We need the front face of a 28 mm stepper actuator, the face that meets the customer's panel. Measure from that mounting face, on the axis.

The panel has a 22 mm pilot bore and four M2.5 screws on a 23 mm square, and must lie flat. Behind, at 1.5 mm, stands the bearing housing, 28 mm square. It has a bore 23 mm across and 3.7 deep, M2.5 threads that take the panel's screws, and M2 threads on 24.4 × 15.6 mm for pan screws with heads 3 mm across and 0.6 high.

A 4 mm screw slides through the middle, and its 4.97 mm front end must pass at assembly. A collar on it, 8.5 mm across and 10 over its set screws, ends its stroke against a urethane washer, 10 × 5.5 × 2 mm, whose face must lie 1.5 mm behind the datum. The blow is 280 N, toward the housing. Turning parts begin at 5.5 mm. Make 1,500 a year.

The washer sits deeper than the plate is thick, so the flange carries a spigot into the housing. The spigot centres it and holds a 1.5 mm floor behind the washer. In shear the floor sees 280 / (π × 10.4 × 1.5) = 5.7 MPa. It ends at 5 mm, half a millimetre before the turning parts.

The washer's seat is 10.4 mm, which leaves 0.2 all round for the urethane to bulge. The pilot's bore is 12 mm, so the collar and its set screws enter freely, and the floor's 5.5 mm hole passes the screw's thick end.

It is milled from 6061, spigot side first, then held by the spigot so that the pilot runs true to it. The M2 heads lie in slots 0.7 deep, open to the sides, below the mounting face. These screws can be small because the stop's blow pushes the flange onto the housing.

The model, in CadQuery:

```python
"""Flange."""

import cadquery as cq

CLEAR = {2: 2.2, 2.5: 2.7, 3: 3.4}
PLAY = 0.03  # comes off the pilot's and the spigot's diameters
LEAD_IN = 0.3
SEAM = 0.2  # edge break where the flange meets the housing
FRAME = 28
MOUNT_PITCH, MOUNT_M = 23, 2.5
PILOT_D, PILOT_H, PILOT_BORE = 22, 1.5, 12
FLANGE_T, FLANGE_R = 1.5, 2
BUFFER_Y = 1.5
BUFFER_SEAT_D = 10.4
FLOOR_BORE = 5.5
BUFFER_T, FLOOR_T = 2, 1.5  # the washer, and the flange's floor behind it
FLANGE_SPIGOT_D = 23
FLANGE_SCREWS, FLANGE_M = (24.4, 15.6), 2
FLANGE_SLOT_W, FLANGE_SLOT_DEEP = 3.6, 0.7
FLOOR_Y = BUFFER_Y + BUFFER_T
FLANGE_END_Y = FLOOR_Y + FLOOR_T

spigot = FLANGE_SPIGOT_D - PLAY

# the screw heads' seats open to the sides
screw_seats = (
    cq.Workplane("XY")
    .rarray(FRAME, FLANGE_SCREWS[1], 2, 2)
    .slot2D(FRAME - FLANGE_SCREWS[0] + FLANGE_SLOT_W, FLANGE_SLOT_W)
    .extrude(FLANGE_SLOT_DEEP)
)

flange = (
    cq.Workplane("XY")
    .box(FRAME, FRAME, FLANGE_T, centered=(True, True, False))
    .edges("|Z").fillet(FLANGE_R)
    .faces(">Z").edges().chamfer(SEAM)
    .faces("<Z").workplane().circle((PILOT_D - PLAY) / 2).extrude(PILOT_H)
    .faces(">Z").workplane().circle(spigot / 2).extrude(FLANGE_END_Y - FLANGE_T)
    .faces(">Z").edges().chamfer(LEAD_IN)
    .faces("<Z").workplane().hole(PILOT_BORE, PILOT_H + BUFFER_Y)
    .faces("<Z").edges().chamfer(LEAD_IN)
    .faces("<Z").workplane().hole(BUFFER_SEAT_D, PILOT_H + FLOOR_Y)
    .faces(">Z").workplane().hole(FLOOR_BORE)
    .cut(screw_seats)
    .faces(">Z").workplane()
    .rarray(MOUNT_PITCH, MOUNT_PITCH, 2, 2).hole(CLEAR[MOUNT_M])
    .faces(">Z").workplane()
    .rarray(*FLANGE_SCREWS, 2, 2).hole(CLEAR[FLANGE_M])
)

result = flange
```
